Inside a wheel with a built-in motor, this turning piece joins the rim to two 20 × 32 × 7 bearings on a fixed axle; measured outward from the plate that holds the wheel, the bearings lie at 9.5 to 16.5 and at 23.5 to 30.5 mm. The rim has a 121 mm bore, its outer face at 32.5, and M3 threads on a 127 mm circle, six evenly spaced and three midway between; an encoder disc of 50 mm bore and 1.4 thickness needs its outer side at 31, a 135 mm cover disc lies at 35 and shares the six threads, and fixed windings between radii 40 and 53 reach out to 30. The tyre, centred at 23, brings up to 834 N and 15 N m, the magnets in the rim run 0.6 mm from the iron, and 4,800 hubs a year are needed.

The windings fill the wheel's inside, so the web has to lie outside them, at 31 to 35 mm, with a boss that reaches back in to the bearings. They then straddle the tyre's middle, and 834 N splits into about 600 N on the outer and 240 N on the inner one.

Turned from solid bar, a piece of about 165 g would start as nearly 1 kg. At 4,800 a year a forged 6061-T6 blank pays, turned from both ends and drilled in a jig.

Both bearings press into 31.98 mm seats against a 7 mm rib, and the boss keeps a 4 mm wall round them. A 120.94 mm pilot centres the rim within 0.03 mm, a small part of the air gap. A second pilot, 49.96 mm, centres the encoder disc.

Three countersunk M3 hold hub and rim together. The other six holes are plain, for the screws that also hold the cover disc. None of them carries the 15 N m, which passes from the magnets to the tyre within the rim. The pilot backs them against the tyre's 834 N; as this acts 9.5 mm inboard of the joint, it also tilts the rim with 7.9 N m, which is only about 28 N on the hardest-pulled of the nine screws.

CAD program (FreeCAD, mm):

```python
"""Wheel hub. Web and bearing boss of the rotor, with a pilot for the rim and one for the encoder's disc"""

import math
import FreeCAD as App
import Part
from FreeCAD import Vector

CLEAR = {3: 3.4, 4: 4.5, 5: 5.5, 6: 6.6, 8: 9, 12: 13.5}
FACE_D = 135
RIM_TO = 32.5
HUB_TO = 35
RIM_SCREW_R = 63.5
ROTOR_D = 121
WEB_FROM = RIM_TO - 1.5
DISC_BORE = 50
DISC_THICK = 1.4
WHEEL_BEARINGS, BEARING_6804 = (9.5, 23.5), (20, 23.8, 32, 7)
BEARING_SEAT = 31.98  # N7 for the 32 outer rings
DOWN = Vector(0, 0, -1)


def ring_of(radius, count, start=0):
    return [(radius * math.cos(a), radius * math.sin(a)) for a in (math.radians(start + 360 * k / count) for k in range(count))]


def level(points, z):
    return [Vector(x, y, z) for x, y in points]


def half_section(*points):
    """The (radius, z) outline of a turned piece."""
    outline = [Vector(r, 0, z) for r, z in points]
    return Part.Face(Part.makePolygon(outline + outline[:1]))


def drilled(points, d, depth):
    return [Part.makeCylinder(d / 2, depth, p, DOWN) for p in points]


def countersunk(points, size, depth):
    """For ISO 10642 heads."""
    return drilled(points, CLEAR[size], depth) + lead_in(points, CLEAR[size], (2.24 * size - CLEAR[size]) / 2)


def lead_in(points, d, size):
    return [Part.makeCone(d / 2 + size, d / 2, size, p, DOWN) for p in points]


def hub_screws():
    return ring_of(RIM_SCREW_R, 3, 90)


inner, outer = WHEEL_BEARINGS
seat, pilot, disc = BEARING_SEAT / 2, ROTOR_D / 2 - 0.03, DISC_BORE / 2 - 0.02
section = half_section((seat + 0.4, inner), (20, inner), (20.5, WEB_FROM - DISC_THICK), (disc, WEB_FROM - DISC_THICK), (disc, WEB_FROM), (pilot, WEB_FROM), (pilot, RIM_TO),
                       (FACE_D / 2, RIM_TO), (FACE_D / 2, HUB_TO), (seat + 0.4, HUB_TO), (seat, HUB_TO - 0.4), (seat, outer), (14.5, outer), (14.5, inner + BEARING_6804[3]),
                       (seat, inner + BEARING_6804[3]), (seat, inner + 0.4))
hub = section.revolve(Vector(0, 0, 0), Vector(0, 0, 1), 360)
hub = hub.cut(drilled(level(ring_of(RIM_SCREW_R, 6), HUB_TO), CLEAR[3], 3))
hub = hub.cut(countersunk(level(hub_screws(), HUB_TO), 3, 3))

result = hub
Part.show(result)
```
